This link carries a robot's elbow from its shoulder. Origin on the shoulder axis; x forward, z to the elbow axis at 790; depth counts from the robot's middle plane.

Both reducer outputs end at depth 104, have M10 threads and hold grease. The shoulder's is 166 across: 15 threads at radius 66, 6 at 49, a 10 mm dowel at 66. The elbow's is 116 across: nine threads in three groups and an 8 mm dowel at radius 42. Peaks: 2,770 and 1,029 Nm.

A 40 mm stop pin at z 140 brings in 60 kN. The elbow's stop strikes behind the elbow axis and, at the other end of its swing, on the arm's front edge near z 730, at radii 97 to 119, reaching depth 127, with 25 kN. Two conduit clamps (M6, 70 apart) sit at z 171 and 653, depths 188 and 199, the upper tilted 30° outward. Setting pins, 6 mm, pass at (−57, 105) and (−32, 708).

Keep it light. 400 a year.

Light, hollow and 400 a year point to A356, sand-cast over one core. Pockets over both hubs hold the core in the mould, and later let a key reach the screws.

The arm is a closed box with walls of about 10 mm, 192 mm wide at the shoulder, 116 at its waist and 148 at the elbow. The full 2,770 Nm on the waist's roughly 80,000 mm³ makes 35 MPa. The stop pin's blow is worse: 60 kN at 140 mm is 8,400 Nm about the shoulder, so up to 105 MPa at the waist. A356 yields at about 165 MPa in temper T6 but below 105 as cast, so the castings must be heat-treated to T6.

The hub floors are 24 mm thick. Friction of 0.15 carries the torque: 21 screws at 21 kN hold about 4,000 Nm at the shoulder. The elbow's nine would hold only 1,190 Nm, so I recess their seats for steel plates, which allow a higher preload. The dowels sit in radial slots and only clock the joints. An O-ring groove round each hub's centre keeps the grease in.

A 60 mm pillar ties both walls together round the stop pin's socket. A cast lug meets the elbow's stop behind, and the edge of the hub's floor meets it in front. The upper clamp's pad is a wedge.

The part in build123d (millimetres):

```python
"""Upper arm. Depth from the robot's middle plane runs toward -y, its right side. J2 is the shoulder, J3 the elbow."""

import functools
import math
from typing import NamedTuple
from build123d import *

PITCH = {3: 0.5, 4: 0.7, 5: 0.8, 6: 1, 8: 1.25, 10: 1.5, 12: 1.75, 25: 1.5, 32: 1.5}
TAP_DRILL = {3: 2.5, 4: 3.3, 5: 4.2, 6: 5, 8: 6.8, 10: 8.5, 12: 10.2, 25: 23.5, 32: 30.5}
CLEARANCE = {3: 3.4, 4: 4.5, 5: 5.5, 6: 6.6, 8: 9, 10: 11, 12: 13.5}
COUNTERBORE = {3: 6.5, 4: 8, 5: 10, 6: 11, 8: 15, 10: 18, 12: 20}
LEAD_IN = 0.5
DOWEL_SLOT = 1  # a bought reducer's pilot centres it and its dowel only clocks it, in a radial slot that is this much longer than wide
DRAFT, DRILL_POINT = 1.2, 140
SEALING_RING = (8.2, 12, 1)  # DIN 7603 A, copper
CORD, GROOVE_WIDTH, GROOVE_DEPTH = 2, 2.7, 1.55  # O-rings
ZERO_PIN = 6


class Holes(NamedTuple):
    """Like holes: "drill", "tap", "ream", or a flat "seat" for a screw's head. spots are their mouths."""
    kind: str
    d: float
    depth: float
    spots: list
    way: Vector
    through: bool = False

    def on(self, plane):
        return self._replace(spots=[plane.from_local_coords(s) for s in self.spots], way=plane.from_local_coords(self.way) - plane.origin)


def holes(kind, d, spots, start, end, through=False):
    """Holes along z, from start to end."""
    return Holes(kind, d, abs(end - start), [Vector(u, v, start) for u, v in spots], Vector(0, 0, math.copysign(1, end - start)), through)


class Bolts(NamedTuple):
    """Like screws along z: their heads bear at head, and their thread begins at face."""
    m: int
    length: float
    spots: list
    head: float
    face: float
    norm: str = "ISO4762"

    @property
    def way(self):
        return math.copysign(1, self.face - self.head)

    def clear(self, start=None, end=None):
        return holes("drill", CLEARANCE[self.m], self.spots, self.head if start is None else start, self.face if end is None else end, True)

    def seat(self, sunk):
        return holes("seat", COUNTERBORE[self.m], self.spots, self.head - self.way * sunk, self.head)

    def tapped(self, through=None):
        depth = through or math.ceil(self.length - abs(self.head - self.face) + 1.6 * PITCH[self.m])
        return holes("tap", self.m, self.spots, self.face, self.face + self.way * depth, bool(through))


class Plugs(NamedTuple):
    """Bolts that close ports along z. Their seat is sunk under the cast face and tapped to floor; ring is the sealing ring under the head."""
    m: int
    length: float
    spots: list
    seat: float
    floor: float
    sunk: float = 3
    ring: float = SEALING_RING[2]
    norm: str = "ISO4762"

    @property
    def way(self):
        return math.copysign(1, self.floor - self.seat)

    @property
    def head(self):
        return self.seat - self.way * self.ring

    def port(self, plane=Plane.XY):
        seat = holes("seat", COUNTERBORE[self.m], self.spots, self.seat - self.way * self.sunk, self.seat)
        return seat.on(plane), holes("tap", self.m, self.spots, self.seat, self.floor, True).on(plane)


class Dowel(NamedTuple):
    """A pin along z that clocks a joint, half on each side of face unless it is sunk deeper."""
    d: float
    length: float
    spot: tuple
    face: float

    def floor(self, way):
        return self.face + way * (self.length / 2 + 1)

    def hole(self, way, through=None):
        return holes("ream", self.d, [self.spot], self.face, self.face + way * through if through else self.floor(way), bool(through))

    def slot(self):
        return oval(DOWEL_SLOT, self.d, self.spot, math.degrees(math.atan2(self.spot[1], self.spot[0])))


class Bore(NamedTuple):
    """A stepped, machined bore along a plane's normal: its mouth, then (diameter, to z) inward. Each step has a lead-in."""
    plane: Plane
    mouth: float
    steps: tuple


def polar(radius, angle):
    return radius * math.cos(math.radians(angle)), radius * math.sin(math.radians(angle))


def circle(pcd, count, first=0):
    return [polar(pcd / 2, first + 360 * k / count) for k in range(count)]


def corners(x, y, centre=(0, 0)):
    return [(centre[0] + i * x, centre[1] + j * y) for i, j in ((1, 1), (-1, 1), (-1, -1), (1, -1))]


def clusters(radius, angles):
    """Three like groups, one of them on the arm's middle line."""
    return [polar(radius, 90 + 120 * k + a) for k in range(3) for a in angles]


ARM = 790
NEAR = Plane.XZ


class Servo(NamedTuple):
    """Flange face at z = 0, shaft toward +z."""
    square: float
    flange: float
    stator: float
    brake: float
    cap: tuple  # the encoder's diameter and length
    pilot: tuple  # diameter, height
    pcd: float
    screw: int
    shaft: tuple  # diameter, length, shoulder diameter
    key: tuple  # width, how far it stands from the axis, length
    end_screw: int

    @property
    def spots(self):
        return circle(self.pcd, 4, 45)

    @property
    def length(self):
        return self.stator + self.brake + self.cap[1]


SERVO_3000 = Servo(130, 14, 200, 55, (80, 52), (110, 6), 145, 8, (22, 55, 28), (6, 13.5, 40), 6)
SERVO_1500 = Servo(110, 12, 130, 45, (76, 35), (95, 5), 130, 8, (19, 55, 25), (6, 12, 40), 6)


class Cycloidal(NamedTuple):
    ratio: int
    seat: float  # where the case's flange lies on its housing
    flange: tuple  # diameter, thickness
    spigot: tuple  # diameter, length
    nose: float
    carrier: float
    case_screws: Bolts
    output_screws: Bolts
    dowel: Dowel
    motor: Servo
    motor_face: float
    gear: float  # the input gear's hub


ARM_FACE, ARM_LIP, ARM_INNER, ARM_PARTING, ARM_FLOOR = 104, 101, 106, 122, 128
J3_CLUSTER, HUB_WASHER = (42, 24), (24, 4)  # radius, angle from screw to screw; a steel plate under each cluster lets its screws take 45 kN: width, thickness
J2 = Cycloidal(121, 58, (226, 24), (186, 22), 186, 166, Bolts(8, 40, circle(210, 16), 82, 58),
               Bolts(10, 35, clusters(66, (-32, -16, 0, 16, 32)) + clusters(49, (-20, 20)), ARM_FLOOR - 3, ARM_FACE),
               Dowel(10, 20, polar(66, 270), ARM_FACE), SERVO_3000, -14, 38)
J3 = Cycloidal(126, 70, (159, 18), (130, 22), 134, 116, Bolts(6, 30, circle(147, 16, 11.25), 88, 70),
               Bolts(10, 35, clusters(J3_CLUSTER[0], (-J3_CLUSTER[1], 0, J3_CLUSTER[1])), ARM_FLOOR - 3, ARM_FACE),
               Dowel(8, 20, polar(42, 270), ARM_FACE), SERVO_1500, -3, 34)
ARM_ROWS = [(0, 96, 176, 9), (80, 92, 183, 17), (135, 85, 185, 27), (240, 71, 184, 30), (345, 62, 181, 29), (450, 58, 178, 28),
            (555, 59, 175, 28), (660, 66, 172, 25), (725, 72, 168, 15), (ARM, 74, 162, 8)]  # z, half width, outer face, chamfer
ARM_WALL, ARM_EDGE, ARM_SECTIONS = 10, 5, 15
SHOULDER_POCKET, ELBOW_POCKET = (81, [(76, 95), (52, 130)]), (61, [(57, -75), (36, -118)])  # radius, and the outline toward the arm's middle
HUB_DISC, HUB_DISC_HEIGHT, HUB_PAD = (152, 104), 2, 8  # machined faces under the bolts; the pad's rim round each carrier
HOLLOW_DEPTH, SHOULDER_STEP = 6, 192  # each pocket's floor steps down beyond its hub; the diameter of the shoulder's step
SHOULDER_HOLLOW, ELBOW_HOLLOW = [(73, 50), (72, 93), (49, 126)], [(21, -78), (54, -57), (53, -74), (33, -114)]
HUB_RELIEF, HUB_RING = (40, 6), 54  # grease room over each input gear, and the O-ring between it and the screws
HUB_PLUG = Plugs(8, 12, [(0, 0)], ARM_FLOOR - 1, ARM_FACE + HUB_RELIEF[1], 1)
ARM_LUG = [(-60, 750), (-109, 724), (-60, 668)]
J2_ZERO = (-57, 105)
J3_ZERO = (-32, -82)
CLAMP, CLAMP_PADS = (92, 30, 24), ((171, 188), (653, 199))  # length, width, height of a half; each pad's z and face
CLAMP_TILTS = (0, 30)  # the upper pad is a wedge that aims the conduit away from the arm, into its loop
CLAMP_PLANES = [Plane(NEAR.location * Location((0, z, face), (tilt, 0, 0))) for (z, face), tilt in zip(CLAMP_PADS, CLAMP_TILTS)]
CLAMP_EAR = 15
CLAMP_SCREWS = Bolts(6, 50, [(-35, 0), (35, 0)], CLAMP[2] + CLAMP_EAR, 0)
DOG_AT = (0, 140)
DOG_SHANK = 40
DOG_FLOOR = 172
DOG_PILLAR = 60
DOG_SCREW = Bolts(6, 20, [(0, 0)], DOG_FLOOR + 6, DOG_FLOOR)  # from the outer face; a bent dog is knocked out through its hole


def turn(points, plane=Plane.XY, mode=Mode.ADD):
    """Revolves a (radius, z) outline about the plane's normal."""
    with BuildSketch(Plane(plane.origin, plane.x_dir, -plane.y_dir)) as outline:
        Polygon(*points, align=None)
    return revolve(outline.sketch, Axis(plane.origin, plane.z_dir), mode=mode)


def disc(d, start, end, plane=Plane.XY, at=(0, 0), mode=Mode.ADD):
    low = plane.shift_origin(plane.from_local_coords((*at, 0))).offset(min(start, end))
    add(Solid.make_cylinder(d / 2, abs(end - start), low), mode=mode)


def polygon(points, radius=0):
    with BuildSketch() as outline:
        Polygon(*(points if sum(a[0] * b[1] - a[1] * b[0] for a, b in zip(points, points[1:] + points[:1])) > 0 else points[::-1]), align=None)
        if radius:
            fillet(outline.vertices(), radius)
    return outline.sketch


def rectangle(width, height, radius=0, at=(0, 0)):
    return polygon(corners(width / 2, height / 2, at), radius)


def oval(length, d, at=(0, 0), angle=0):
    """A circle of diameter d, drawn out by length."""
    with BuildSketch() as outline:
        with Locations(at):
            SlotCenterToCenter(length, d, rotation=angle) if length else Circle(d / 2)
    return outline.sketch


def prism(sketch, start, end, plane=Plane.XY, draft=0, edge=0, mode=Mode.ADD):
    """Extrudes a sketch along the plane's normal; it narrows toward end by the draft, and its far edge is rounded."""
    face = (plane.offset(start) * sketch).face()
    body = extrude(face, abs(end - start), dir=plane.z_dir * (end - start), taper=draft, mode=Mode.PRIVATE).solid()
    if edge:
        body = body.fillet(edge, body.faces().sort_by(Axis(plane.origin, plane.z_dir * (end - start)))[-1].edges())
    if mode != Mode.PRIVATE:
        add(body, mode=mode)
    return body


def blend(part, radius):
    """Rounds the inside corner where the last feature meets a casting."""
    fillet(part.edges(Select.NEW), radius)


def hole_outline(group):
    r, depth, point = group.d / 2, group.depth, 1 / math.tan(math.radians(DRILL_POINT / 2))
    if group.through or group.kind == "seat":
        return [(0, 0), (r, 0), (r, depth), (0, depth)]
    core, floor = drilled(group)
    return [(0, 0), (r, 0), *([(r, depth), (core / 2, depth)] if floor > depth else []), (core / 2, floor), (0, floor + core / 2 * point)]


def drilled(group):
    """The drill's diameter and its full depth under a tap or reamer."""
    if group.kind == "tap":
        return TAP_DRILL[group.d], group.depth + 2.5 * PITCH[group.d]
    return (round(group.d - 0.2, 1), group.depth + 1) if group.kind == "ream" else (group.d, group.depth)


def drill(*groups):
    for group in groups:
        tool = turn(hole_outline(group), mode=Mode.PRIVATE)
        add([Plane(spot, z_dir=group.way).location * tool for spot in group.spots], mode=Mode.SUBTRACT)


def bore(*bores):
    for plane, mouth, steps in bores:
        way, z, points = math.copysign(1, steps[0][1] - mouth), mouth, [(0, mouth)]
        for d, to in steps:
            points += [(d / 2 + LEAD_IN, z), (d / 2, z + way * LEAD_IN), (d / 2, to)]
            z = to
        turn(points + [(0, z)], plane, Mode.SUBTRACT)


def moved(plane, u, v, w=0):
    return Plane(plane.from_local_coords((u, v, w)), plane.x_dir, plane.z_dir)


def ring_groove(bore_d, face, way, plane=Plane.XY):
    """The groove for an O-ring of that bore, in a face at z = face; way points into the metal."""
    middle = (bore_d + CORD) / 2
    turn(corners(GROOVE_WIDTH / 2, GROOVE_DEPTH / 2, (middle, face + way * GROOVE_DEPTH / 2)), plane, Mode.SUBTRACT)


def smooth(rows, z):
    """The row at z, on curves through the given rows that are level at both ends and never overshoot."""
    rates = [[(v - u) / (b[0] - a[0]) for u, v in zip(a, b)] for a, b in zip(rows, rows[1:])]
    level = [1] + [0] * (len(rows[0]) - 1)
    slopes = [level, *([2 * p * q / (p + q) if p * q > 0 else 0 for p, q in zip(a, b)] for a, b in zip(rates, rates[1:])), level]
    k = max(i for i, row in enumerate(rows[:-1]) if row[0] <= z)
    h = rows[k + 1][0] - rows[k][0]
    t = (z - rows[k][0]) / h
    return [(1 + 2 * t) * (1 - t) ** 2 * a + t * (1 - t) ** 2 * h * p + t * t * (3 - 2 * t) * b + t * t * (t - 1) * h * q
            for a, b, p, q in zip(rows[k], rows[k + 1], slopes[k], slopes[k + 1])]


def lean(height):
    return height * math.tan(math.radians(DRAFT))


ARM_HUBS = ((J2, NEAR, SHOULDER_POCKET, HUB_DISC[0]), (J3, moved(NEAR, 0, ARM), ELBOW_POCKET, HUB_DISC[1]))


def arm_section(z, half, outer, chamfer, inner=ARM_INNER):
    """Flat toward the joints, widest at the parting, and bevelled on both outer edges."""
    shoulder = outer - 0.85 * chamfer
    side = [(half - lean(ARM_PARTING - ARM_INNER), -inner), (half, -max(ARM_PARTING, inner + 8)), (half - lean(shoulder - ARM_PARTING), -shoulder), (half - chamfer, -outer)]
    with BuildSketch() as section:
        add(polygon(side + [(-x, y) for x, y in side[::-1]]))
        fillet([v for v in section.vertices() if abs(v.Y - side[1][1]) > 0.01], ARM_EDGE)
    return Pos(0, 0, z) * section.sketch.face()


def cluster_outline(grown, angle):
    """Round one cluster of J3's screws."""
    radius, step = J3_CLUSTER
    with BuildSketch() as outline:
        SlotArc(Edge.make_circle(radius, start_angle=angle - step, end_angle=angle + step), HUB_WASHER[0] + 2 * grown)
    return outline.sketch


def pad_block(z, face, plane, top):
    return prism(rectangle(CLAMP[0] + 4, CLAMP[1] * plane.y_dir.Z + 4, 6, (0, z)), face - 40, top, NEAR, 2, mode=Mode.PRIVATE)


def clamp_pad(z, face, plane):
    with BuildPart() as pad:
        add(pad_block(z, face, plane, face + 15))
        split(bisect_by=plane, keep=Keep.BOTTOM)
    return pad.part


@functools.cache
def arm_skin():
    sections = [arm_section(*smooth(ARM_ROWS, ARM * k / (ARM_SECTIONS - 1))) for k in range(ARM_SECTIONS)]
    with BuildPart() as skin:
        loft(sections)
        for section, z, way in ((sections[0], 0, 1), (sections[-1], ARM, -1)):
            revolve(section.split(Plane.YZ), Axis((0, 0, z), (0, way, 0)), 180)
        for joint, plane, _, _ in ARM_HUBS:
            prism(oval(0, joint.carrier + 2 * HUB_PAD), ARM_INNER + 1, ARM_LIP, plane, 10)
            blend(skin, 3)
            prism(oval(0, HUB_RELIEF[0]), ARM_LIP, ARM_FACE + HUB_RELIEF[1], plane, 10, 3, Mode.SUBTRACT)
        prism(oval(0, DOG_PILLAR - 4, DOG_AT), ARM_INNER + 1, ARM_FACE, NEAR, 10)
        for (z, face), plane in zip(CLAMP_PADS, CLAMP_PLANES):
            add(clamp_pad(z, face, plane))
            blend(skin, 3)
        prism(polygon(ARM_LUG, 5), ARM_PARTING, ARM_INNER + 2, NEAR, DRAFT, 2)
        prism(polygon(ARM_LUG, 5), ARM_PARTING, ARM_PARTING + 16, NEAR, DRAFT, 2)
    return skin.part


def pocket_outline(radius, side):
    with BuildSketch() as outline:
        with BuildLine() as rim:
            points = [(radius, 0), *side]
            FilletPolyline(*points, *[(-x, z) for x, z in points[::-1]], radius=12)
            ThreePointArc((radius, 0), (0, -math.copysign(radius, side[0][1])), (-radius, 0))
        make_face()
    return outline.sketch


def hollow_outline(side, step=0):
    """The deeper part of a pocket's floor."""
    with BuildSketch() as outline:
        add(polygon(side + [(-x, z) for x, z in side[::-1]]))
        if step:
            Circle(step / 2, mode=Mode.SUBTRACT)
        fillet(outline.vertices(), 4)
    return outline.sketch


@functools.cache
def arm_room():
    start, end, count = SHOULDER_POCKET[1][-1][1] - 20, ARM + ELBOW_POCKET[1][-1][1] + 20, 11
    with BuildPart() as room:
        sections = []
        for k in range(count):
            z, half, outer, chamfer = smooth(ARM_ROWS, start + (end - start) * k / (count - 1))
            floor = ARM_FLOOR + 1 if k in (0, 1, count - 1) else ARM_INNER + ARM_WALL + 6 * (k in (2, count - 2))
            sections.append(arm_section(z, half - ARM_WALL - 6 * (k in (0, count - 1)), outer - ARM_WALL - 2, chamfer - 6, floor))
        loft(sections)
        for _, plane, pocket, disc_d in ARM_HUBS:
            prism(pocket_outline(*pocket), ARM_FLOOR + HUB_DISC_HEIGHT + 66, ARM_FLOOR + HUB_DISC_HEIGHT, plane, DRAFT, 2)
        for (_, plane, _, _), hollow in zip(ARM_HUBS, (hollow_outline(SHOULDER_HOLLOW, SHOULDER_STEP), hollow_outline(ELBOW_HOLLOW))):
            prism(hollow, ARM_FLOOR + HUB_DISC_HEIGHT + 1, ARM_FLOOR + HUB_DISC_HEIGHT - HOLLOW_DEPTH, plane, 5, 2)
        prism(oval(0, DOG_PILLAR + 2, DOG_AT), ARM_INNER, ARM_FLOOR + HUB_DISC_HEIGHT + 67, NEAR, DRAFT, mode=Mode.SUBTRACT)
        blend(room, 2)
    return room.part


ARM_BORES = [Bore(plane, ARM_LIP, ((joint.carrier, ARM_FACE),)) for joint, plane, _, _ in ARM_HUBS]
ARM_ZERO_HOLES = holes("ream", ZERO_PIN, [J2_ZERO, (J3_ZERO[0], ARM + J3_ZERO[1])], ARM_INNER, ARM_FLOOR + HUB_DISC_HEIGHT, True).on(NEAR)
DOG_PLANE = moved(NEAR, *DOG_AT)
DOG_BORE, DOG_HOLES = Bore(DOG_PLANE, ARM_FACE, ((DOG_SHANK, DOG_FLOOR),)), [DOG_SCREW.seat(8).on(DOG_PLANE), DOG_SCREW.clear().on(DOG_PLANE)]
CLAMP_THREADS = [CLAMP_SCREWS.tapped().on(plane) for plane in CLAMP_PLANES]
CLUSTER_ANGLES, WASHER_SEAT, WASHER_PLAY = (90, 210, 330), J3.output_screws.head - HUB_WASHER[1], 0.5

with BuildPart() as arm:
    add(arm_skin())
    add(arm_room(), mode=Mode.SUBTRACT)
    bore(*ARM_BORES, DOG_BORE)
    for joint, plane, _, floor in ARM_HUBS:
        disc(floor, ARM_FLOOR, ARM_FLOOR + HUB_DISC_HEIGHT + 1, plane, mode=Mode.SUBTRACT)
        ring_groove(HUB_RING, ARM_FACE, 1, plane)
        drill(joint.output_screws.clear().on(plane), *HUB_PLUG.port(plane))
        prism(joint.dowel.slot(), joint.dowel.face, joint.dowel.floor(1), plane, mode=Mode.SUBTRACT)
    for angle in CLUSTER_ANGLES:
        prism(cluster_outline(WASHER_PLAY, angle), WASHER_SEAT, ARM_FLOOR + HUB_DISC_HEIGHT + 1, ARM_HUBS[1][1], mode=Mode.SUBTRACT)
    drill(J2.output_screws.seat(3).on(NEAR), *DOG_HOLES, ARM_ZERO_HOLES, *CLAMP_THREADS)

result = arm.part
```
